A cart's driven axle comes in two halves, joined at the middle. Design the half without the reducer; 60 a year. Distances are from the cart's middle.

- Coupling hub: bore 80, from 4 to 176 mm, keyed 22 × 160.
- Cap seal: on 100 diameter, 534 to 546.
- Lock nut: M110 × 2, 551.5 to 573.
- Bearings: bore 110, 573 to 626 and 877 to 930.
- Wheel seal: on 130 diameter, 640 to 652.
- Wheel: bore 130, 687 to 817, keyed 32 × 110, pushed on from outside.
- Loose spacer: bore 110.2, 817 to 877.
- End plate at 930: three M12 screws at 35 mm radius.

The wheel carries 175 kN at 752, and peak torque is 7,400 N m. The lathe takes 1,000 mm between centres and 300 mm diameter.

The half is one stepped bar, 924 mm long, so it fits the lathe. Diameters rise from both ends to a 146 mm collar, against which the wheel is pushed, so every part slides on from its own side.

The outer bearing takes 88 kN, 88.5 mm from the end of the wheel seat. There the 110 mm journal bends by 7.8 kN m, or 60 MPa, reversed at every turn. Hence 42CrMo4, and a 2.5 mm radius where journal meets seat. In the 80 mm coupling seat, peak torque makes 16 × 7.4 million / (π × 80³) = 74 MPa of shear, before the key seat's weakening.

The wheel seat and the outer journal each stop 2 mm short of what sits on them, so spacer and end plate clamp the parts and not the shaft. Seats are ground: 0.08 mm over size for the wheel, 0.06 for the hub and 0.02 for the bearings. A relief separates the nut's thread from the inner journal. Key seats are milled with round ends.

The part in FreeCAD (millimetres):

```python
"""Half axle."""

import math
import FreeCAD as App
import Part
from FreeCAD import Vector

GAUGE, SIDE_PLAY = 1435, 5.5  # between the heads of 43 kg/m rails
WHEEL_W = 130
FLANGE_T = 25
WHEEL_X = GAUGE / 2 - SIDE_PLAY - FLANGE_T + WHEEL_W / 2
HOUSING_GAP = 100
BEARING_BORE = 110
BEARING_W = 53
BORE_FLOOR = 25
WHEEL_SEAL = (130, 160)
CAP_SEAL = (100, 130)
FLOAT = 1
AXLE_START, DRIVE_D, COLLAR_D, COLLAR_W = 4, 90, 146, 20
GEAR_BORE, GEAR_FIT, GEAR_HUB_L = 80, 80.06, 172  # seat of the coupling's hub, s6
GEAR_HUB_END = AXLE_START + GEAR_HUB_L
DRIVE_FIT, WHEEL_BORE, WHEEL_FIT, JOURNAL_FIT = DRIVE_D - 0.02, 130, 130.08, BEARING_BORE + 0.02  # h6, r6, m6
LAND_START = 510
NUT_W = 21.5
RELIEF_D = 107
RELIEF_W = 6
WHEEL_IN, WHEEL_OUT = WHEEL_X - WHEEL_W / 2, WHEEL_X + WHEEL_W / 2
OUTER_BEARING = WHEEL_X + HOUSING_GAP + BORE_FLOOR
INNER_SHOULDER = WHEEL_X - HOUSING_GAP - BORE_FLOOR - FLOAT
NUT_FACE = INNER_SHOULDER - BEARING_W
THREAD_START, RELIEF_START = NUT_FACE - NUT_W, NUT_FACE - 4
GRIP_GAP = 2  # seats end short of what is clamped on them
SEAT_END, SHOULDER_R = WHEEL_OUT - GRIP_GAP, 2.5  # the outer journal runs into the wheel seat with a ground radius, under the spacer's chamfer
AXLE_END = OUTER_BEARING + BEARING_W - GRIP_GAP
CENTRE_D, CENTRE_ANGLE = 10, 60
KEEPER_BOLT_R = 35
WHEEL_KEY = (32, 18, 110, 11, 7.4)
COUPLING_KEY = (22, 14, 160, 9, 5.4)
COUPLING_KEY_X = AXLE_START + GEAR_HUB_L / 2
TAP_DRILL = {4: 3.3, 5: 4.2, 6: 5, 8: 6.8, 10: 8.5, 12: 10.2, 16: 14, 20: 17.5}
KEEPER_THREAD = (12, 24, 31)


def turned(points):
    """A solid of revolution about Z from its half section (radius, z)."""
    corners = [Vector(r, 0, z) for r, z in points]
    face = Part.Face(Part.makePolygon(corners + corners[:1]))
    return face.revolve(Vector(0, 0, 0), Vector(0, 0, 1), 360)


def stepped(steps, chamfers):
    """The half section of a stepped shaft; steps: (diameter, from, to)."""
    sizes = {(step, end): size for step, end, size in chamfers}
    points = []
    for i, (d, z0, z1) in enumerate(steps):
        for end, z, way in ((1, z0, 1), (2, z1, -1)):
            size = sizes.get((i, end), 0)
            if size:
                corner = [(d / 2 - size, z), (d / 2, z + way * size)]
                points += corner[::way]
            else:
                points.append((d / 2, z))
    return points


def tapped_hole(d, thread, depth):
    """A blind tapped hole down from z = 0, with the drill's point."""
    core = TAP_DRILL[d] / 2
    return turned([(0, 0), (d / 2, 0), (d / 2, -thread), (core, -thread), (core, -depth), (0, -depth - core / math.tan(math.radians(59)))])


def key_seat(key, shaft_d, z):
    """The round-ended seat of a key on the +X side of a shaft."""
    width, height, length, depth, _ = key
    x, r = shaft_d / 2 - depth, width / 2
    low, high = z - length / 2, z + length / 2
    p1, p2 = Vector(x, -r, low + r), Vector(x, -r, high - r)
    p3, p4 = Vector(x, r, high - r), Vector(x, r, low + r)
    slot = Part.Wire([
        Part.LineSegment(p1, p2).toShape(),
        Part.Arc(p2, Vector(x, 0, high), p3).toShape(),
        Part.LineSegment(p3, p4).toShape(),
        Part.Arc(p4, Vector(x, 0, low), p1).toShape(),
    ])
    return Part.Face(slot).extrude(Vector(height, 0, 0))


def polar(radius, count, start=0):
    return [(radius * math.cos(a), radius * math.sin(a)) for a in (math.radians(start + 360 * k / count) for k in range(count))]


AXLE_STEPS = [(GEAR_FIT, AXLE_START, GEAR_HUB_END), (DRIVE_FIT, GEAR_HUB_END, LAND_START), (CAP_SEAL[0], LAND_START, THREAD_START), (BEARING_BORE, THREAD_START, RELIEF_START),
              (RELIEF_D, RELIEF_START, RELIEF_START + RELIEF_W), (JOURNAL_FIT, RELIEF_START + RELIEF_W, INNER_SHOULDER),
              (WHEEL_SEAL[0], INNER_SHOULDER, WHEEL_IN - COLLAR_W), (COLLAR_D, WHEEL_IN - COLLAR_W, WHEEL_IN),
              (WHEEL_FIT, WHEEL_IN, SEAT_END), (JOURNAL_FIT, SEAT_END, AXLE_END)]
AXLE_CHAMFERS = [(0, 1, 1), (1, 1, 1), (2, 1, 1), (3, 1, 1.5), (6, 1, 1), (7, 1, 1), (7, 2, 1), (8, 2, 1), (9, 2, 1)]  # step, which end, size
STUB_KEYS = [(WHEEL_KEY, WHEEL_BORE, WHEEL_X)]
AXLE_KEYS = STUB_KEYS + [(COUPLING_KEY, GEAR_BORE, COUPLING_KEY_X)]
CENTRE_DEPTH = CENTRE_D / 2 / math.tan(math.radians(CENTRE_ANGLE / 2))

# the section runs from centre hole to centre hole
axle = turned([(0, AXLE_START + CENTRE_DEPTH), (CENTRE_D / 2, AXLE_START),
               *stepped(AXLE_STEPS, AXLE_CHAMFERS),
               (CENTRE_D / 2, AXLE_END), (0, AXLE_END - CENTRE_DEPTH)])

shoulder = [e for e in axle.Edges
            if isinstance(e.Curve, Part.Circle)
            and abs(e.Curve.Radius - JOURNAL_FIT / 2) < 1e-3
            and abs(e.Curve.Center.z - SEAT_END) < 1e-3]
axle = axle.makeFillet(SHOULDER_R, shoulder)

for key, d, z in AXLE_KEYS:
    axle = axle.cut(key_seat(key, d, z))
for x, y in polar(KEEPER_BOLT_R, 3):
    axle = axle.cut(tapped_hole(*KEEPER_THREAD).translated(Vector(x, y, AXLE_END)))

result = axle
Part.show(result)
```
